- Case of a worm drive in a therapy machine's joint, packed with grease for life.
- Datum: the wheel's axis z and middle plane. Wheel 56 × 12 mm.
- Worm: 21 mm in diameter, along x at y = 34.5, put in from +x. Bearings: 19 × 6 at x = −20 to −14; 26 × 8 at x = 21 to 29, set by an M28 × 1 nut. While it is pressed in, the far inner ring must be backed from outside.
- Wheel shaft: rear bearing 30 × 7 at z = −7 to −14. The front one sits in a lid with a 60 mm spigot, seated at z = 16.
- The motor's plate seats at x = 35.5. A frame offers its rear face, z = −6, with screws at radius 43, at 160°, 245° and 333°.
- M3 screws also hold the lid (radius 33.5, at 20°, 140° and 260°), the motor's plate (y = 16.2, z = ±7), a sensor board on the rear face, z = −16 (radius 26.5, at 0°, 180° and 270°), and a front and a rear cover, which stand on z = ±16 (one each, at x = 0, y = 45.5).
- Room in the frame: radius 37.6; above y = 0 also x from −23.5, within radius 50.5, and y up to 51 toward the motor.
- Load: 50 N m on the wheel, so 1,960 N along the worm, both ways.
- 300 a year.

Wheel and worm mesh well only if their axes are true, so each shaft's seats in the case are bored in one set-up. For this the worm's bore steps down from the motor's side: thread, 26, 22, then 19 mm. The wheel's chamber and rear bearing seat are bored from the lid's side in the same way. Milled 6061-T6 suits 300 pieces a year and is light.

The chamber is 58 mm, 1 mm clear round the wheel, in a wall of 3.5 mm. The worm's thrust on its far bearing meets a 3 mm end wall: 1,960 N over π × 19 × 3 mm² is 11 MPa in shear. A 12 mm hole through that wall lets an anvil back the inner ring. A 14 mm seat outside it takes a sealing disc afterwards.

The 26 mm seat lets its bearing slide, so the nut can take out the end play. Three lugs, 5 mm thick, bear on the frame's rear face.

The model, in CadQuery:

```python
"""Gear case. Closed by its lid, two sealed bearings, a sealing disc and the gearmotor, and packed for life with 15 g of polyglycol worm gear grease, NLGI 1."""

import math
import cadquery as cq

BAND_T = 12
RIM_R = 45.5
MODULE = 1.5
TEETH = 34
WORM_R = 9
WHEEL_R = MODULE * TEETH / 2
CENTRES = WHEEL_R + WORM_R
CASE_R, CASE_HALF, CASE_BACK, CASE_FRONT, CASE_TOP, CASE_REACH = 32.5, 16, -23, 35.5, 47, 50
WHEEL_ROOM, WORM_ROOM, NUT_BOSS_Y, NUT_BOSS_HALF = 58, 22, 50.3, 9
LUG_R = 43
LUG_ANGLES = (160, 245, 333)
LUG_T = 5
TIGHT = 0.02
SEAT_Z = 7
LID_R = 37.5
LID_SPIGOT = 60
LID_DEPTH = 4.5
LID_SCREW_R = 33.5
LID_ANGLES = (20, 140, 260)
FAR_BEARING_X = -20
NEAR_BEARING_X = 21
NUT_THREAD = 28
NUT_NOSE = 2
ANVIL_D = 12
DISC_D = 14
DISC_SINK = 1.5
MOTOR_EARS = (7, 18.3)
SENSOR_SCREW_R = 26.5
SENSOR_ANGLES = (0, 180, 270)
PITCH = {2: 0.4, 3: 0.5, 4: 0.7, 5: 0.8, 6: 1, 8: 1.25, 10: 1.5, NUT_THREAD: 1}


def polar(r, angle):
    return (r * math.cos(math.radians(angle)), r * math.sin(math.radians(angle)))


def drill(places, d, depth, lead=0):
    """A hole down from each place, with its lead-in chamfer."""
    hole = places.circle(d / 2).extrude(-depth)
    if lead:
        cone = cq.Solid.makeCone(d / 2 + lead, d / 2, lead, cq.Vector(0, 0, 0), cq.Vector(0, 0, -1))
        hole = hole.union(places.eachpoint(lambda loc: cone.moved(loc), True))
    return hole


def tap(places, d, depth, pitches=3):
    """A blind thread, its core hole so many pitches deeper."""
    return drill(places, d, depth).union(drill(places, d - PITCH[d], depth + pitches * PITCH[d]))


HALF_BAND = BAND_T / 2
CASE_RIM_POINT = polar(RIM_R, 90)


def blend(plate, radius, thickness):
    """Rounds a plate's inside corners for the cutter, and makes it this thick below its top."""
    return (
        plate.faces(">Z").wires().toPending()
        .offset2D(radius)
        .offset2D(-radius)
        .extrude(-thickness, combine=False)
    )


NUT_X = NEAR_BEARING_X + 8
CASE_T = 2 * CASE_HALF

# The plates hang below z = 0 until they are put together
xy = cq.Workplane("XY")
outline = (
    xy.moveTo(CASE_BACK, 0)
    .rect(CASE_FRONT - CASE_BACK, CASE_REACH + 1, centered=False)
    .extrude(-CASE_T)
    .intersect(xy.circle(CASE_REACH).extrude(-CASE_T))
    .edges("|Z").edges(">Y").fillet(3)
    .cut(xy.moveTo(CASE_R - 2, -7).rect(20, 14, centered=False).extrude(-CASE_T))
    .union(xy.moveTo(0, 7).rect(CASE_FRONT, CASE_TOP - 7, centered=False).extrude(-CASE_T))
    .union(xy.circle(CASE_R).extrude(-CASE_T))
    .union(
        xy.pushPoints([polar(LID_SCREW_R, a) for a in LID_ANGLES[1:]])
        .circle(LID_R - LID_SCREW_R)
        .extrude(-CASE_T)
    )
)
plan = blend(outline, 6.5, CASE_T)

nut_boss = (
    xy.polyline([(4, 40), (CASE_FRONT, 40), (CASE_FRONT, NUT_BOSS_Y), (19, NUT_BOSS_Y), (4, 46)])
    .close()
    .extrude(-CASE_T)
    .edges("|Z")
    .edges(cq.selectors.NearestToPointSelector((19, NUT_BOSS_Y, -CASE_HALF)))
    .fillet(6)
)
boss = blend(outline.union(nut_boss), 6.5, 2 * NUT_BOSS_HALF)

lugs = plan
for a in LUG_ANGLES:
    lugs = lugs.union(xy.pushPoints([polar(LUG_R - 8, a)]).slot2D(2 * 8 + 10, 10, a).extrude(-CASE_T))
lugs = blend(lugs, 6.4, LUG_T)

case = (
    plan.translate((0, 0, CASE_HALF))
    .union(boss.translate((0, 0, NUT_BOSS_HALF)))
    .union(lugs.translate((0, 0, -HALF_BAND)))
)

lug_top = cq.Workplane("XY", origin=(0, 0, -HALF_BAND))
case = case.cut(drill(lug_top.pushPoints([polar(LUG_R, a) for a in LUG_ANGLES]), 4.5, LUG_T))

top = cq.Workplane("XY", origin=(0, 0, CASE_HALF))
seat = cq.Workplane("XY", origin=(0, 0, -SEAT_Z))
case = (
    case.cut(drill(top, LID_SPIGOT, LID_DEPTH + 0.3, 0.3))
    .cut(drill(top, WHEEL_ROOM, CASE_HALF + SEAT_Z))
    .cut(drill(top, 25, 2 * CASE_HALF))
    .cut(drill(seat, 30 - TIGHT, 7, 0.5))  # 6903-2RS
)

worm = cq.Workplane("YZ", origin=(CASE_FRONT, CENTRES, 0))
disc_seat = cq.Workplane("YZ", origin=(CASE_BACK + DISC_SINK, CENTRES, 0))
case = (
    case.cut(tap(worm, NUT_THREAD, CASE_FRONT - NUT_X - NUT_NOSE + 1.5, 1.5))
    .cut(drill(worm, 26, CASE_FRONT - NEAR_BEARING_X + 0.5))  # 7000 A, free to slide
    .cut(drill(worm, WORM_ROOM, CASE_FRONT - FAR_BEARING_X - 6))
    .cut(drill(worm, 19 - TIGHT, CASE_FRONT - FAR_BEARING_X))  # 707 A
    .cut(drill(worm, ANVIL_D, CASE_FRONT - CASE_BACK))  # an anvil backs the inner ring while the worm is pressed in
    .cut(drill(disc_seat, DISC_D, DISC_D / 2))  # DIN 470
)

ears = worm.pushPoints([(-MOTOR_EARS[1], s * MOTOR_EARS[0]) for s in (-1, 1)])
lid_screws = top.pushPoints([polar(LID_SCREW_R, a) for a in LID_ANGLES])
rim_screw = tap(top.pushPoints([CASE_RIM_POINT]), 3, 6.8)
sensor_screws = top.pushPoints([polar(SENSOR_SCREW_R, a) for a in SENSOR_ANGLES])
case = (
    case.cut(tap(ears, 3, 6.8))
    .cut(tap(lid_screws, 3, 6))
    .cut(rim_screw)
    .cut(rim_screw.mirror("XY"))
    .cut(tap(sensor_screws, 3, 6.2).mirror("XY"))
)

result = case
```
